Design one blade of a folding two-blade drone propeller that turns clockwise seen from above. It swings on a 3 mm shoulder screw set 8.5 mm from the rotor's axis, in a gap 3.4 mm high between hub and cap, and must open by itself as the rotor starts. The pair hovers at 5,700 rpm with about 1.25 N of lift. At 9,000 rpm it should lift 3.2 N on no more than 0.035 N m. The next rotor's axis is 211 mm away, so the tip has to stay within 105 mm of its own axis. Blades meet grass, grit and the occasional branch. Each aircraft takes four of this hand, which makes 200,000 a year.

At 9,000 rpm the blade pulls hard on its pivot. With about 2.6 g centred 44 mm from the rotor's axis, that is 0.0026 x 0.044 x 942², or about 100 N. Moulded PA6-GF30 takes this in an eye 8.4 mm across and 3.2 mm high, and is tough enough for a strike. The eye has 0.1 mm above and below and 0.06 mm round the screw, so the blade swings freely.

The tip lies 95.5 mm from the pivot, or 104 mm from the axis, nearly all the room there is, because a larger disc lifts with less power. The chord peaks at about 26 mm near the root and narrows to 7.4 mm. Pitch falls from about 16° to 6° toward the tip, since the tip moves faster.

The section is a cambered aerofoil that thins from 2.6 mm at the eye to 1 mm at the tip. Its trailing edge stays 0.5 mm thick, so that it fills and doesn't chip easily. The round nose has a 0.2 mm land for the mould's parting line.

The model, in build123d:

```python
"""Blade CW. The origin lies on the pivot, 8.5 mm from the rotor's axis, at the eye's underside; +x points to the tip and +z up.
The blade is drawn for the other hand and mirrored at the end."""

from functools import cache
from build123d import *

EYE_R = 4.2
EYE_H = 3.2
SHOULDER_D = 3
BLADE = [(1.5, 3.4, -3.4, 1.6, 1.6, 2.9), (5.5, 4, -4.6, 1.7, 1.4, 2.6), (12, 8, -11.6, 2.3, -2.4, 2), (20, 11, -14.4, 2.8, -4.4, 1.7), (30, 11.4, -12.8, 2.8, -3.4, 1.5),
         (44, 9.2, -10, 2.5, -1.3, 1.3), (60, 7, -7.7, 2.3, 0, 1.2), (78, 5.2, -5.7, 2.1, 0.7, 1.1), (95.5, 3.5, -3.9, 2, 1.2, 1)]  # x, y of the leading and trailing edge, their z, thickness
CAMBER = 0.035
BLADE_EDGE, BLADE_NOSE = 0.5, 0.2  # the thinnest trailing edge that fills, and the land where the mould parts on the round nose
AEROFOIL = [(0.05, 0.3, 0.55), (0.45, 1.85, 0.35), (0.8, 1.1, 0.65), (1, 0, 0.5)]  # control points from the trailing edge: shares of the chord, the camber and the thickness
LOW = (Align.CENTER, Align.CENTER, Align.MIN)
CUT = Mode.SUBTRACT


def blade_rows(steps=2):
    """The blade's rows, with more between them on a smooth curve."""
    rows = [BLADE[0], *BLADE, BLADE[-1]]
    rows[0], rows[-1] = [2 * a - b for a, b in zip(BLADE[0], BLADE[1])], [2 * a - b for a, b in zip(BLADE[-1], BLADE[-2])]
    spline = lambda p, q, r, s, t: q + t * (r - p) / 2 + t * t * (p - 2.5 * q + 2 * r - s / 2) + t ** 3 * (1.5 * (q - r) + (s - p) / 2)
    return [[spline(*v, k / steps) for v in zip(*rows[i:i + 4])] for i in range(len(BLADE) - 1) for k in range(steps)] + [BLADE[-1]]


def blade_line(row, side):
    """The control points of a section's upper face (1), lower face (-1) or camber line (0), from the trailing edge to the nose."""
    x, lead, trail, lead_z, trail_z, thick = row
    root = max(0, 1 - (x - BLADE[0][0]) / 9)
    rise = CAMBER * (lead - trail) * (1 - root) ** 2
    points = [(0, 0, BLADE_EDGE / 2), *((along, camber, share * thick) for along, camber, share in AEROFOIL), (1, 0, BLADE_NOSE / 2)]
    return [(x, trail + along * (lead - trail), trail_z + along * (lead_z - trail_z) + camber * rise + side * (half + root * (0.45 * thick - half))) for along, camber, half in points]


@cache
def make_blade_ccw():
    sections = []
    for row in blade_rows():
        top, bottom = blade_line(row, 1), blade_line(row, -1)
        sections.append(Wire([Edge.make_bezier(*top), Edge.make_line(top[-1], bottom[-1]), Edge.make_bezier(*bottom[::-1]), Edge.make_line(bottom[0], top[0])]))
    with BuildPart() as blade:
        add(Solid.make_loft(sections))
        Cylinder(EYE_R, EYE_H, align=LOW)
        Cylinder(SHOULDER_D / 2 + 0.06, EYE_H, align=LOW, mode=CUT)
    return blade.part


part = make_blade_ccw()

with BuildPart() as twin:
    add(part)
    mirror(about=Plane.XZ, mode=Mode.REPLACE)

result = twin.part
```
